Ten stored tools ride on a turning disc in a router's tool changer, each standing by its collet nut in a holder of its own, 2,000 a year. The nut is 50 mm across and 23 mm high and stands on a flat rim 49 mm across; a lifting cup 43 mm across comes up through the holder from below, on a circle of 130 mm radius, and the disc beneath ends at 96 mm radius, with M5 threads at 62 and 78 mm and the next station 36° away. A tool weighs up to 2 kg with its centre of mass 45 mm above the nut's foot, and the whole changer may brake at 16 m/s² in any direction, among wood dust.

An open fork would drop its tool. Braking puts 32 N at 45 mm, or 1.4 N m, on the tool, while its weight on the rim resists with only 20 N x 24.5 mm = 0.49 N m. So the holder is a pot, closed all round and 30 mm high.

The bore is 50.4 mm round the nut and opens to 53.6 mm at the mouth, to guide a tool in. A 4 mm ledge with a 45 mm opening carries the rim and passes the cup with 1 mm all round.

A tongue 26 mm wide and 4 mm thick reaches in over the disc to two M5 screws. Its neighbours leave about 10 mm at the inner end. Weight and braking together bend it at the disc's edge to about 30 MPa, roughly half of acetal's yield. Where the tongue's top meets the pot's wall the bending is nearly as great, and a sharp corner there would at least double it, to about the yield. So that corner has a 2 mm radius, half the tongue's thickness, which holds the rise to about a quarter, or 38 MPa.

Acetal slides well on steel and needs no grease that would hold dust. At 2,000 a year a mould pays, so walls stay between 3 and 4 mm below the mouth, and the faces have draft.

CAD program (build123d, mm):

```python
"""Fork. A pot that is closed all round: the collet nut stands on its ledge and cannot tip, and the lift comes up through the ledge. The origin is in the pot's axis, level with the disc's top and 130 mm out from the disc's axis; x points away from the disc's axis, and z up."""

from build123d import *

CLEAR = {3: 3.4, 4: 4.5, 5: 5.5, 6: 6.6, 8: 9, 10: 11}
TOOL_R = 130
FORK_SCREW_R, FORK_T, FORK_H, FORK_BORE = (62, 78), 4, 30, 50.4
TURN = {"+x": Rot(0, 90, 0), "-x": Rot(0, -90, 0), "+y": Rot(-90, 0, 0), "-y": Rot(90, 0, 0), "+z": Rot(0, 0, 0), "-z": Rot(180, 0, 0)}
CUT = Mode.SUBTRACT


def spots(way, points):
    """Places on a face that looks this way: holes go in there, and screw heads bear there."""
    return [Pos(*p) * TURN[way] for p in points]


def outline(points, *holes):
    """A face through (x, y) or (x, y, corner radius), less the holes given in the same way."""
    with BuildSketch() as face:
        for corners, mode in ((points, Mode.ADD), *((h, CUT) for h in holes)):
            area = sum(a[0] * b[1] - a[1] * b[0] for a, b in zip(corners, [*corners[1:], corners[0]]))
            Polygon(*[p[:2] for p in (corners if area > 0 else corners[::-1])], align=None, mode=mode)
            for r in {p[2] for p in corners if len(p) > 2 and p[2]}:
                fillet([face.vertices().sort_by_distance((*p[:2], 0))[0] for p in corners if p[2:] == (r,)], r)
    return face.sketch


def rectangle(x0, x1, y0, y1, r=0):
    return [(x0, y0, r), (x1, y0, r), (x1, y1, r), (x0, y1, r)]


def turned(profile, place=Location(), mode=Mode.ADD):
    """Revolves (radius, z) about the z of the place."""
    revolve(place * (Plane.XZ * outline(profile)), Axis(place), mode=mode)


def drill(places, d, depth):
    with Locations(*places):
        Cylinder(d / 2, depth, align=(Align.CENTER, Align.CENTER, Align.MAX), mode=CUT)


def clear(places, size, depth):
    drill(places, CLEAR[size], depth)


root = FORK_SCREW_R[0] - 9 - TOOL_R
with BuildPart() as fork:
    extrude(outline(rectangle(root, -20, -13, 13, 4)), 2 * FORK_T, taper=1)
    turned([(28.7, FORK_T, 2), (TOOL_R, FORK_T), (TOOL_R, 3 * FORK_T), (28.7, 3 * FORK_T)], mode=CUT)  # down to the tongue's top, with a 2 mm radius left against the pot's wall
    turned([(0, 0), (28.8, 0), (28.5, FORK_H), (0, FORK_H)])
    turned([(0, 0), (22.5, 0), (22.6, FORK_T), (FORK_BORE / 2, FORK_T), (25.4, FORK_H - 5), (26.8, FORK_H), (0, FORK_H)], mode=CUT)
    clear(spots("+z", [(r - TOOL_R, 0, FORK_T) for r in FORK_SCREW_R]), 5, FORK_T)

result = fork.part
```
